Each arm carries one motor of a quadcopter that gets crashed daily. Take the frame's centre as the origin and x along the arm. The motor's axis is at x = 80 mm; it has four M2 screws on circles from 9 to 12 mm and needs a 4.8 mm hole for its shaft clip. Two M3 screws hold the root at (14.1, -0.8) and (22.1, -10.7), between flat plates that end about 21 mm out.

Four arms meet at the centre, so each root must stay in its own quarter, bounded by the frame's long axis at 48.2° to the arm and its cross axis. One spare should fit all corners. Thrust is 4.6 N, and a crash puts 50 N up or down at x = 97. That makes 1,600 a year, after a first batch for fit only.

A flat arm with straight-through holes can be turned over, so one routed shape serves left and right corners.

The shank narrows from the root to about 6.6 mm at the neck, following the bending moment. The weakest section is at x = 35.5, where the root begins to flare: 50 x 61.5 / (9.1 x 4² / 6) = 127 MPa. In 4 mm carbon-epoxy at 600 MPa that leaves a factor of 4.7. The first batch is phenolic laminate, which breaks at about 100 MPa, so it is for fit only and must not fly.

A lobe of 3.7 mm radius surrounds the outer root screw, and a 10 mm radius blends it into the shank. The root stops 0.1 mm short of each boundary, which leaves 0.2 mm between neighbours at their closest.

Radial slots 2.2 mm wide take every motor circle from 9 to 12 mm. The tip runs 18 mm past the motor's axis and has a small triangular window.

The model, in CadQuery:

```python
"""Arm. One shape for all four corners; the two that lie the other way are turned over."""

import math
import cadquery as cq

WHEELBASE = 160
ARM_ANGLE = 48.2  # from the long axis: a squashed X
STACK = 20  # 20 x 20 flight-controller pattern
MIDDLE_POST = (22.7, 9.3)
ARM_T = 4
SCREW_HOLE = 3.2
MOTOR_X = WHEELBASE / 2
MOTOR_CIRCLES = (9, 12)  # M2 motor bolt circles
M2_SLOT = 2.2
SHAFT_HOLE = 4.8
TIP_X, TIP_HALF, TIP_R = 98, 0.9, 0.6
PAD_LOBE = (4.3, 7.3, 2.8)  # from the motor axis, half width at the sharp corner, radius
PAD_WAIST, PAD_WAIST_R = 5.3, 4
NECK_X, NECK_HALF, NECK_R = 68.5, 3.1, 17
SHANK_TAPER = 5  # degrees, on the side edge
TIP_WINDOW = (86.2, 95.6, 2.9, 1.1)  # base, sharp apex, half width, corner radius
ROOT_LOBE_R, ROOT_FLARE_R = 3.7, 10
ROOT_GAP = 0.2  # between neighbouring roots
ROOT_HEEL_X = 15
BONE_X, BONE_R, BONE_WAIST, BONE_BLEND = 5.5, 3.7, 1.8, 1  # opening where the four roots meet
CORNER_R = 0.5


def tan(degrees):
    return math.tan(math.radians(degrees))


def profile(corners):
    """A closed wire through corners (x, y, radius), each rounded by its radius."""
    points = [cq.Vector(x, y) for x, y, _ in corners]
    blends = []
    for k, (_, _, radius) in enumerate(corners):
        here = points[k]
        back = (points[k - 1] - here).normalized()
        ahead = (points[(k + 1) % len(points)] - here).normalized()
        half = back.getAngle(ahead) / 2
        run, sag = radius / math.tan(half), radius / math.sin(half) - radius
        blends.append((here + back * run, here + (back + ahead).normalized() * sag, here + ahead * run))
    last = blends[-1][2]
    wire = cq.Workplane("XY").moveTo(last.x, last.y)
    for start, middle, end in blends:
        if (start - last).Length > 1e-6:
            wire = wire.lineTo(start.x, start.y)
        if (end - start).Length > 1e-6:
            wire = wire.threePointArc((middle.x, middle.y), (end.x, end.y))
        last = end
    return wire.close()


def both_sides(half):
    """The corners of one half, followed by their mirror images across the x axis."""
    return half + [(x, -y, radius) for x, y, radius in reversed(half) if y]


def tangent_corner(centre, start, end):
    """The point (x, y) where the tangents at two points of a circle meet."""
    a, b = start - centre, end - centre
    corner = centre + (a + b) * (a.dot(a) / (a.dot(a) + a.dot(b)))
    return (corner.x, corner.y)


def on_arm(x, y):
    """A point of the frame in the coordinates of the rear right arm."""
    c, s = math.cos(math.radians(ARM_ANGLE)), math.sin(math.radians(ARM_ANGLE))
    return (x * c + y * s, y * c - x * s)


ARM_HOLES = [on_arm(STACK / 2, STACK / 2), on_arm(*MIDDLE_POST)]

lobe_x, lobe_half, lobe_r = PAD_LOBE
pad = [
    (NECK_X, NECK_HALF, NECK_R),
    (MOTOR_X - lobe_x, lobe_half, lobe_r),
    (MOTOR_X, PAD_WAIST, PAD_WAIST_R),
    (MOTOR_X + lobe_x, lobe_half, lobe_r),
    (TIP_X, TIP_HALF, TIP_R),
]
# The tapering side edge runs in to the seam between the front and the rear root.
seam = ROOT_GAP / 2
shoulder_x = (
    seam / math.cos(math.radians(ARM_ANGLE)) + (NECK_HALF + NECK_X * tan(SHANK_TAPER)) * tan(ARM_ANGLE)
) / (1 + tan(SHANK_TAPER) * tan(ARM_ANGLE))
shoulder_y = NECK_HALF + (NECK_X - shoulder_x) * tan(SHANK_TAPER)
# The straight edge flares out into a lobe round the standoff's screw.
post = cq.Vector(*ARM_HOLES[1])
flare_y = -NECK_HALF - ROOT_FLARE_R
flare = cq.Vector(post.x + math.sqrt((ROOT_FLARE_R + ROOT_LOBE_R) ** 2 - (flare_y - post.y) ** 2), flare_y)
touch = post + (flare - post).normalized() * ROOT_LOBE_R
heel = cq.Vector(*on_arm(ROOT_HEEL_X, seam))
leave_angle = math.atan2(heel.y - post.y, heel.x - post.x) + math.acos(ROOT_LOBE_R / (heel - post).Length)
leave = post + cq.Vector(math.cos(leave_angle), math.sin(leave_angle)) * ROOT_LOBE_R
base, apex, half, corner = TIP_WINDOW

arm = profile(
    [
        (*on_arm(seam, seam), 0),
        (shoulder_x, shoulder_y, CORNER_R),
        *both_sides(pad),
        (*tangent_corner(flare, cq.Vector(flare.x, -NECK_HALF), touch), ROOT_FLARE_R),
        (*tangent_corner(post, touch, leave), ROOT_LOBE_R),
        (heel.x, heel.y, CORNER_R),
    ]
).extrude(ARM_T)

bone = (
    cq.Workplane("XY")
    .rect(2 * BONE_X, 2 * BONE_WAIST)
    .extrude(ARM_T)
    .union(cq.Workplane("XY").center(BONE_X, 0).circle(BONE_R).extrude(ARM_T))
    .rotate((0, 0, 0), (0, 0, 1), -ARM_ANGLE)
)
arm = arm.cut(bone)

# The sharp corners that the opening leaves on the root
bone_corners = [
    on_arm(seam, BONE_WAIST),
    on_arm(BONE_X - math.sqrt(BONE_R**2 - BONE_WAIST**2), BONE_WAIST),
    on_arm(BONE_X + math.sqrt(BONE_R**2 - seam**2), seam),
]
bone_edges = [
    arm.edges(cq.selectors.NearestToPointSelector((x, y, ARM_T / 2))).val() for x, y in bone_corners
]
arm = arm.newObject(bone_edges).fillet(BONE_BLEND)

screw_holes = cq.Workplane("XY").pushPoints(ARM_HOLES).circle(SCREW_HOLE / 2).extrude(ARM_T)
shaft_hole = cq.Workplane("XY").center(MOTOR_X, 0).circle(SHAFT_HOLE / 2).extrude(ARM_T)
motor_slots = (
    cq.Workplane("XY")
    .center(MOTOR_X, 0)
    .polarArray(sum(MOTOR_CIRCLES) / 4, 45, 360, 4)
    .slot2D((MOTOR_CIRCLES[1] - MOTOR_CIRCLES[0]) / 2 + M2_SLOT, M2_SLOT)
    .extrude(ARM_T)
)
tip_window = profile(both_sides([(base, half, corner), (apex, 0, corner)])).extrude(ARM_T)

result = arm.cut(screw_holes).cut(shaft_hole).cut(motor_slots).cut(tip_window)
```
